A short cross shaft at the foot of a hollow post takes the drive from one chain and gives it to another. Measure everything from the post's middle plane.

Two ball bearings, 12 x 28 x 8 mm, sit in plates on the post's sides. Each lies from 39.7 to 47.7 mm out, and the plates' outer faces are at 49.2 mm. The post's width varies slightly, and with it the distance between the plates. The shaft must not float sideways, or the chains run out of line.

Two keyed sprockets have their teeth at 14 mm left and 12 mm right. Their hubs point right, and their keys are 4 x 4 x 12 mm, starting at the middle of the teeth. An M4 set screw in each hub, opposite the key, holds the sprocket in its place along the shaft. The left chain pulls up and the right one to the rear, each with up to 393 N; the torque is 6 N m at peak.

The shaft goes in from the right with both sprockets on, and can be reached from outside on the left. 300 a year, at 122 rpm.

The shaft has to be located once, and only once. Two circlip grooves hold it to the left bearing, one on each side of the inner ring. The right end is plain and slides in its bearing, so a small error between the plates doesn't load the bearings sideways.

I keep one diameter, 12 mm, over the whole 99.4 mm. Sprockets can slide on from either end, and no shoulder is needed. The shaft is C45, turned, with milled key seats, and ground to 12 g6 (11.983 to 11.994 mm) over its whole length, so that bearings and sprockets slide on. A tight seat would hold the right bearing fast, and the plates' error would then load both. The loose fit has its price: the chains' pull stands still while the shaft turns, so a loose inner ring creeps round the shaft and wears it. Retaining compound therefore fixes the left ring. The right one must stay free, so its seat is greased, and some slow wear remains there.

The outer circlip goes on last, from outside. For this the left end stands 2 mm out of its plate, which leaves 2.4 mm of steel beyond the groove. Both ends have a 0.5 mm lead-in.

The key seats are 2.5 mm deep. The worst bending is at the right sprocket, about 284 N x 31.7 mm = 9 N m. With the key seat cut away the section modulus is about 130 mm³, so the stress is near 70 MPa, which C45 carries well.

CAD program (FreeCAD, mm):

```python
"""Post shaft, drawn along z: zero is the post's middle plane, and +z points right."""

import FreeCAD as App
import Part
from FreeCAD import Vector

HALF = 12.7
BEARINGS = {"6001": (12, 28, 8, 17.1), "6801": (12, 21, 5, 14.9)}  # bore, outside, width, over the inner ring
SHAFT_GROOVE = (11.5, 1.1)
BEARING_IN = 3.2
POST_CHAIN_X = -14
CROSS_CHAIN_X = 12
HUB_KEY_Z = 6
SHAFT_D = 12
POST_WIDE = 73.025
HUB_KEY_L = 12


def key_seat(z, length):
    """DIN 6885, 4 wide, in a 12 shaft along z."""
    x, r = 3.5, 2
    low, high = z - length / 2 + r, z + length / 2 - r
    edges = [
        Part.Arc(Vector(x, -r, low), Vector(x, 0, low - r), Vector(x, r, low)).toShape(),
        Part.LineSegment(Vector(x, r, low), Vector(x, r, high)).toShape(),
        Part.Arc(Vector(x, r, high), Vector(x, 0, high + r), Vector(x, -r, high)).toShape(),
        Part.LineSegment(Vector(x, -r, high), Vector(x, -r, low)).toShape(),
    ]
    return Part.Face(Part.Wire(edges)).extrude(Vector(7 - x, 0, 0))


def shaft(d, start, end, lead=0.5):
    """A shaft along z, with a lead-in at both ends."""
    body = Part.makeCylinder(d / 2, end - start, Vector(0, 0, start))
    rims = [e for e in body.Edges if isinstance(e.Curve, Part.Circle)]
    return body.makeChamfer(lead, rims)


def clip_groove(face, way):
    """For a DIN 471 circlip on a 12 shaft, from a bearing's face onward."""
    d, wide = SHAFT_GROOVE
    base = Vector(0, 0, min(face, face + way * wide))
    return Part.makeCylinder(SHAFT_D, wide, base).cut(Part.makeCylinder(d / 2, wide, base))


end, seat = POST_WIDE / 2 + HALF - 1, -POST_WIDE / 2 - BEARING_IN
piece = shaft(SHAFT_D, -end - 3, end)  # shaft seats 6001: located in the left one, and free in the right
piece = piece.cut(clip_groove(seat, 1))
piece = piece.cut(clip_groove(seat - BEARINGS["6001"][2], -1))
for z in (POST_CHAIN_X, CROSS_CHAIN_X):
    piece = piece.cut(key_seat(z + HUB_KEY_Z, HUB_KEY_L))

result = piece
Part.show(result)
```
